The floor of a small rover is a 13 mm sandwich of foam between 0.5 mm skins, which can't hold a thread. This part gives it an M3 fixing in a 6 mm hole. Some of the fixings take a screw from below, through a hull floor that lies flat against the deck; others take screws or pillars from above, for units that must stand 1 mm clear of the upper skin. The hardest case is a 0.29 kg computer with its fan, on four pillars 45 mm tall, shaken as the rover steps over rocks. A hundred are needed a year.

At a hundred a year a small turned part in 6061 aluminium is quick to make: tapped, then parted off from bar.

The body is 5.9 mm in diameter and runs through the whole 13 mm, so adhesive ties it to both skins as well as to the foam. That gives π x 5.9 x 13 = 241 mm² of bonded surface. Its lower end is flush, which lets the hull lie flat.

On top is a collar of 8.5 mm, 1 mm thick. It sets the depth when the insert is potted, rests on 1.25 mm of skin all round the hole, and gives the units their 1 mm of height. It also takes part of a pillar's tilting load straight into the skin.

The M3 thread goes right through, so the same piece serves screws from either side.

CAD program (OpenSCAD, mm):

```openscad
// Tapped insert.

$fn = 96;

SKIN = 0.5;
DECK_CORE = 12;
DECK_T = DECK_CORE + 2 * SKIN;
TAPPED_INSERT_D = 6;

bore_r = 3 / 2;
body_r = (TAPPED_INSERT_D - 0.1) / 2;
head_r = 8.5 / 2;
head_t = 1;
edge = 0.3;

module tapped_insert() {
    rotate_extrude()
        polygon([
            [bore_r, -DECK_T],
            [body_r - edge, -DECK_T],
            [body_r, -DECK_T + edge],
            [body_r, 0],
            [head_r, 0],
            [head_r, head_t],
            [bore_r, head_t]
        ]);
}

tapped_insert();
```
